In a servo motor's encoder a frame must hold the circuit board exactly 19.6 mm above the rear bracket's face, place it sideways, and keep bearing grease from a glass disc 26 mm across that turns between 16 and 17 mm; the reading chip bears 0.5 mm of error in all. The bracket offers two 2.05 mm holes at (0, ±15.2) mm and M2.5 threads 16.7 mm from the axis at 30° and 210°; the board has 1.5 mm holes at (±15.5, 0) mm and screw holes above those threads. A 10 mm hub rises through the middle to a flange at 14.5 mm, a retainer's ears with their screws lie along x, 7.2 mm wide and 4.3 mm high, and a cover slides over it all, with screws that come within 17.2 mm of the axis. It gets as hot as 95 °C; 50,000 a year.

The board's height depends on this piece, so it must not creep or swell at 95 °C: I mould it in PPS with 40 % glass.

It is a ring 32.8 mm across at the foot with a 1.6 mm wall, parted at the top of its floor, so the draft runs both ways from there. The floor lies 9 mm up, under the disc. Its lip leaves 0.4 mm round the hub and rises 1.5 mm above the floor, so grease has no easy way through.

Pegs of 2 mm below and 1.4 mm above place bracket, frame and board on one another. The two screws run through 5 mm bosses from board to bracket and clamp all three. These bosses come nearest to the disc's rim and still leave 1.1 mm.

Notches 9 mm wide and 5 mm high straddle the retainer's ears. The top edge is bevelled by 0.5 mm over 2 mm to lead the cover on.

The part in FreeCAD (millimetres):

```python
"""Encoder frame. Stands on two pegs in the bracket, carries the board on two more, and keeps grease from the disc with its floor and lip. Nothing of it comes within 1.1 of the disc's rim."""

import math
import FreeCAD as App
import Part
from FreeCAD import Vector

DRAFT = 0.6  # degrees, on mouldings
ROOT_R = 0.5  # inside corners of mouldings
SIDE = 40
FLANGE_T = 5
STATOR_L = 29.5
BRACKET_T = 6.5
STATOR_AT = FLANGE_T
BRACKET_AT = STATOR_AT + STATOR_L
COVER_AT = BRACKET_AT + BRACKET_T
CLEAR_M25 = 2.9
DISC_AT = 57
DISC = (26, 1)
DISC_GAP = 1.7
DISC_HUB_D = 10
SENSOR = (5, 5, 0.9)
BOARD_AT = DISC_AT + DISC[1] + DISC_GAP + SENSOR[2]
FRAME_SCREWS = (16.7, 30)  # through board and frame into the bracket: radius, angle
FRAME_BOSS = 5
PEG = (15.5, 1.4, 1.2)  # two pegs in the board: radius of their circle, diameter, height
FOOT_PEG = (15.2, 2, 2)  # two pegs in the bracket, likewise
FRAME_D = 32.8
FRAME_WALL = 1.6
FRAME_FLOOR = 9  # underside, above the foot
FRAME_H = BOARD_AT - COVER_AT
FRAME_BEVEL = (0.5, 2)  # leads the cover on
FRAME_NOTCH = (9, 5)  # over each of the retainer's ears: width, height


def polar(radius, angle):
    return radius * math.cos(math.radians(angle)), radius * math.sin(math.radians(angle))


def lean(length, angle=DRAFT):
    """What a drafted wall gives way over that length."""
    return length * math.tan(math.radians(angle))


def both(x, y):
    return [(x, y), (-x, -y)]


def half_section(*points):
    """A closed outline to revolve, from (radius, z) corners; a third size rounds that corner."""
    corners = [Vector(point[0], 0, point[1]) for point in points]
    count = len(corners)
    turns = []
    for i, point in enumerate(points):
        corner = corners[i]
        if len(point) == 2:
            turns.append([corner])
            continue
        radius = point[2]
        before = (corners[i - 1] - corner).normalize()
        after = (corners[(i + 1) % count] - corner).normalize()
        half = before.getAngle(after) / 2
        setback = radius / math.tan(half)
        middle = (before + after).normalize() * (radius / math.sin(half) - radius)
        turns.append([corner + before * setback, corner + middle, corner + after * setback])
    edges = []
    for i, turn in enumerate(turns):
        if len(turn) == 3:
            edges.append(Part.Arc(*turn).toShape())
        edges.append(Part.LineSegment(turn[-1], turns[(i + 1) % count][0]).toShape())
    return Part.Face(Part.Wire(edges))


foot, wall, top, (bevel, run) = FRAME_D / 2, FRAME_WALL, FRAME_FLOOR + FRAME_WALL, FRAME_BEVEL
waist, upper, lip, boss, hole = foot + lean(top), FRAME_H - top, DISC_HUB_D / 2 + 0.4, FRAME_BOSS / 2, CLEAR_M25 / 2

section = half_section((foot - wall, 0), (foot, 0), (waist, top), (waist - lean(upper - run), FRAME_H - run), (waist - lean(upper) - bevel, FRAME_H), (waist - wall, FRAME_H),
                       (waist - wall - lean(upper), top, ROOT_R), (lip + 1.2, top, ROOT_R), (lip + 1.2, top + 1.5), (lip, top + 1.5), (lip, FRAME_FLOOR),
                       (foot - wall - lean(FRAME_FLOOR), FRAME_FLOOR, ROOT_R))
frame = section.revolve(Vector(0, 0, 0), Vector(0, 0, 1), 360)

notch_w, notch_h = FRAME_NOTCH
notch_top = notch_w / 2 - lean(notch_h, 2)
notch = Part.Face(Part.makePolygon([
    Vector(-SIDE / 2, -notch_w / 2, 0),
    Vector(-SIDE / 2, notch_w / 2, 0),
    Vector(-SIDE / 2, notch_top, notch_h),
    Vector(-SIDE / 2, -notch_top, notch_h),
    Vector(-SIDE / 2, -notch_w / 2, 0),
])).extrude(Vector(SIDE, 0, 0))
frame = frame.cut(notch)

posts, holes = [], []
for x, y in both(*polar(*FRAME_SCREWS)):
    posts.append(Part.makeCone(boss, boss + lean(top), top, Vector(x, y, 0)))
    posts.append(Part.makeCone(boss + lean(top), boss + lean(top - upper), upper, Vector(x, y, top)))
    holes.append(Part.makeCone(hole + lean(top), hole, top, Vector(x, y, 0)))
    holes.append(Part.makeCone(hole, hole + lean(upper), upper, Vector(x, y, top)))
for x, y in both(PEG[0], 0):
    posts.append(Part.makeCone(0.9, 0.9 - lean(upper), upper, Vector(x, y, top)))
    posts.append(Part.makeCone(PEG[1] / 2, PEG[1] / 2 - 0.1, PEG[2], Vector(x, y, FRAME_H)))
for x, y in both(0, FOOT_PEG[0]):
    posts.append(Part.makeCone(1.15, 1.15 + lean(top), top, Vector(x, y, 0)))
    posts.append(Part.makeCone(FOOT_PEG[1] / 2 - 0.1, FOOT_PEG[1] / 2, FOOT_PEG[2], Vector(x, y, -FOOT_PEG[2])))

frame = frame.multiFuse(posts).removeSplitter()
frame = frame.cut(holes).removeSplitter()

result = frame
Part.show(result)
```
